Each large joint of a robot arm is open at its motor end, where circuit board and plugs sit. A removable cover closes it.

Measured along the joint's axis from its datum plane:
- The housing is a round barrel 116 mm in diameter, cut off at a slant. Its rim lies at 59 mm on one side and 16 mm on the opposite side.
- Closed-cell foam 1.5 mm thick lies on the rim and seals when pressed to 1 mm.
- Four standoffs with M3 threads, 7 mm deep, end at 58.6 mm. They stand on a 49 mm radius, at 45° to the slant's direction.
- Wires arch up to 65 mm.

People touch the arm, so edges must be round and no screw may stand out. Apart from knocks it bears only the foam's pressure. The cover comes off whenever a board is serviced. 150 a year; the maker has no plastic moulds.

A hollow, slanted shell with inner bosses suits printing in nylon powder. It needs no mould, and PA12 is tough enough for knocks. 

The wall is 2.5 mm. The outside tapers slightly from the barrel's 116 mm and closes at 68 mm with a 10 mm edge radius. That leaves the inner ceiling at 65.5 mm, just above the wires.

The lower edge follows the rim's slant, 1 mm above it. The bosses land on the standoffs at the same moment, so the screws cannot crush the foam beyond its 1 mm. A bead 2 mm high, 0.8 mm proud of the barrel, stiffens this edge.

Each of the four bosses has a 2 mm floor with a 3.4 mm hole, at the bottom of a 6.4 mm well. An M3 x 8 button screw then enters its standoff by 6 of the 7 mm, and its head sits deep below the surface, where no hand or sleeve catches it.

Left sharp, both outer edges of the bead would come down to 70° at the slant's highest and lowest points, and the mouths of the four wells to 54° where they cut the rounded top edge. So the bead's edges have a radius of 0.8 mm and the wells' mouths one of 0.5 mm. The lower edge stays flat to within 0.3 mm of the barrel's outside, so it still presses the foam.

The part in build123d (millimetres):

```python
"""Large cap."""

import math
from types import SimpleNamespace
from build123d import *

SHEET = 1.9
CLEAR = {2: 2.4, 2.5: 2.9, 3: 3.4, 4: 4.5, 5: 5.5, 6: 6.6, 8: 9, 10: 11}
PRESS = 0.005  # a bearing's interference on the radius
SLIDE = 0.01  # the play of its outer ring
LARGE = SimpleNamespace(
    name="Large", r=58, nose=59, reach=71, port=65, blend=6, rim=(59, 16), cap_top=68, cap_r=56, cap_edge=10, cap_wall=2.5,
    room=54, way=40, spigot=50, socket=12, band=3, ring=1, radial=(4, 12, 8), radial_z=-64.4,
    face=-54, seat=-43, gear_top=-21, gear_r=43, gear_screws=(5, 16, 8, 48), cup=31.75, spline=10, race=38, pilot=16, out_screws=(5, 12, 8, 26),
    web=-7, lip=16.5, seal=(20, 4), bearing=(15, 21, 7), stator=42.5, stack=(0, 13), coil=5.5, coil_rim=2.2, gap_r=31.5, rotor=25.5,
    sleeve=14, flange=5, recess=20, dome=28, dome_r=45, shaft_bore=10.5, drive=(14.5, 28), tube=(10, 9), tube_seal=(13, 4), bush=12,
    posts=(49, (45, 135, 225, 315)), standoffs=(20, 18), star=25, encoder=20.5, track=(1, 3), lead_r=35, lead_turn=270, lead_holes=(24, 2.15), lead_bush=(3.2, 4.5, 7),
    wire=2.4, bite=7.5, power=(22, 10.2, 5.2), power_r=29, power_pins=(50, 1.9), power_turns=(-22, 22), data_r=36, data_turns=(58, 76), preload=80,
    clip=SimpleNamespace(t=1.5, groove=28.6, slot=1.6, lug=5, back=3.5, hole=2, wide=4, gap=4.2), clutch=520)  # DIN 471, and the brake spring's newtons
SMALL = SimpleNamespace(
    name="Small", r=37.5, nose=38, reach=47.5, port=47.2, blend=7, rim=(38.5, 16), cap_top=57, cap_r=36.4, cap_edge=8, cap_wall=2,
    room=35, way=24, spigot=32, socket=9, band=2, ring=0.8, radial=(3, 10, 6), radial_z=-42.25,
    face=-34.5, seat=-27, gear_top=-12, gear_r=26, gear_screws=(3, 10, 6, 30.5), cup=17.8, spline=6, race=21.5, pilot=9, out_screws=(3, 8, 6, 15),
    web=-1, lip=9.75, seal=(11.5, 3), bearing=(8.5, 13, 5), stator=25, stack=(4, 12), coil=4, coil_rim=1.6, gap_r=17.5, rotor=13,
    sleeve=13, flange=3, recess=17, dome=23, dome_r=26, shaft_bore=5, drive=(8, 15), tube=(4.5, 3.5), tube_seal=(6.5, 3), bush=7,
    posts=(30.5, (70, 180, 290)), standoffs=(18, 12), star=15, encoder=13, track=(1.5, 3.5), lead_r=20.5, lead_turn=235, lead_holes=(29, 1.15), lead_bush=(2.2, 3.4, 5),
    wire=2, bite=6, power=(5.2, 10.2, 18.5), power_r=19.4, power_pins=(22, 1.8), power_turns=(-25, 25), data_r=22, data_turns=(54, 76), preload=25,
    clip=SimpleNamespace(t=1, groove=16.2, slot=1.1, lug=3.8, back=2.3, hole=1.7, wide=3.4, gap=3.3), clutch=160)
BOARD_T = 1.6
ENCODER_T = 3
ENCODER_HUB = (4, 5)
STAR_GAP = 2.5
PRELOAD_GAP = 1.5
CAP_GAP = 1
for j in (LARGE, SMALL):
    j.floor = j.socket - j.reach  # of the output flange's socket
    j.journal, j.bearing_seat = j.bearing[0] + PRESS, j.bearing[1] + SLIDE  # k5 and H7: the front outer ring is bonded, the rear one floats
    j.preload_seat = j.recess + j.bearing[2] + PRELOAD_GAP
    j.spacer_top = j.dome + 1
    j.board = j.sleeve + j.flange + j.standoffs[0]
    j.cap_seat = j.board + BOARD_T + j.standoffs[1]
    j.inlet = j.room - 3.5  # where the wires from the port come up through the board's notch
    j.star_z = j.spacer_top + STAR_GAP
    j.clip_top = j.star_z + SHEET + j.clip.t
    j.shaft_top = j.clip_top + j.track[1]
    j.reader = j.board + BOARD_T + 2  # underside of the output encoder's ring
    j.tube_top = j.reader + ENCODER_T + ENCODER_HUB[1]
    j.slope = math.degrees(math.atan2(j.rim[0] - j.rim[1], 2 * j.r))


def polar(r, angle, z=0):
    return (r * math.cos(math.radians(angle)), r * math.sin(math.radians(angle)), z)


def facing(point, way):
    """A place whose z axis points that way."""
    return Plane(tuple(point), z_dir=tuple(way)).location


def around(r, angles, z, way=1):
    return [facing(polar(r, a, z), (0, 0, way)) for a in angles]


def outline(points, plane=Plane.XY):
    """A sketch of straight sides; a third number rounds that corner."""
    with BuildSketch(plane) as sketch:
        with BuildLine():
            Polyline(*[p[:2] for p in points], close=True)
        make_face()
        for p in points:
            if len(p) == 3:
                fillet(sketch.vertices().sort_by_distance((p[0], p[1], 0))[0], p[2])
    return sketch.sketch


def rod(r, z0, z1, mode=Mode.ADD):
    with Locations((0, 0, (z0 + z1) / 2)):
        Cylinder(r, abs(z1 - z0), mode=mode)


def rim(j):
    return Pos(0, 0, sum(j.rim) / 2) * Rot(0, -j.slope, 0)


j = LARGE

def shell(wall):
    return outline([(0, j.rim[1] - 5), (j.r - wall, j.rim[1] - 5), (j.cap_r - wall, j.cap_top - wall, j.cap_edge - wall), (0, j.cap_top - wall)], Plane.XZ)

seats = around(*j.posts, j.cap_seat)
with BuildPart() as bead:
    rod(j.r + 0.8, 0, j.cap_top)
    split(bisect_by=Plane(rim(j)).offset(CAP_GAP + 2), keep=Keep.BOTTOM)
with BuildPart() as bosses:
    with Locations(*seats):
        rod(4.7, 0, j.cap_top - j.cap_seat)
    revolve(shell(j.cap_wall / 2), Axis.Z, mode=Mode.INTERSECT)
with BuildPart() as cover:
    revolve(shell(0), Axis.Z)
    add(bead.part)
    revolve(shell(j.cap_wall), Axis.Z, mode=Mode.SUBTRACT)
    split(bisect_by=Plane(rim(j)).offset(CAP_GAP))
    add(bosses.part)
    with Locations(*[at * Rot(0, 0, turn) for at, turn in zip(seats, j.posts[1])]):  # the wells' seams face outward, clear of the flat top
        rod(3.2, 2, 20, Mode.SUBTRACT)
        rod(CLEAR[3] / 2, 0, 2, Mode.SUBTRACT)
    # People touch the arm: the bead's outer edges and the wells' mouths are round
    fillet(cover.edges().filter_by(lambda e: e.geom_type != GeomType.LINE and math.hypot((e @ 0.5).X, (e @ 0.5).Y) > j.r), 0.8)
    fillet(cover.edges().filter_by(lambda e: e.geom_type == GeomType.BSPLINE and (e @ 0.5).Z > j.cap_top - 2), 0.5)

result = cover.part
```
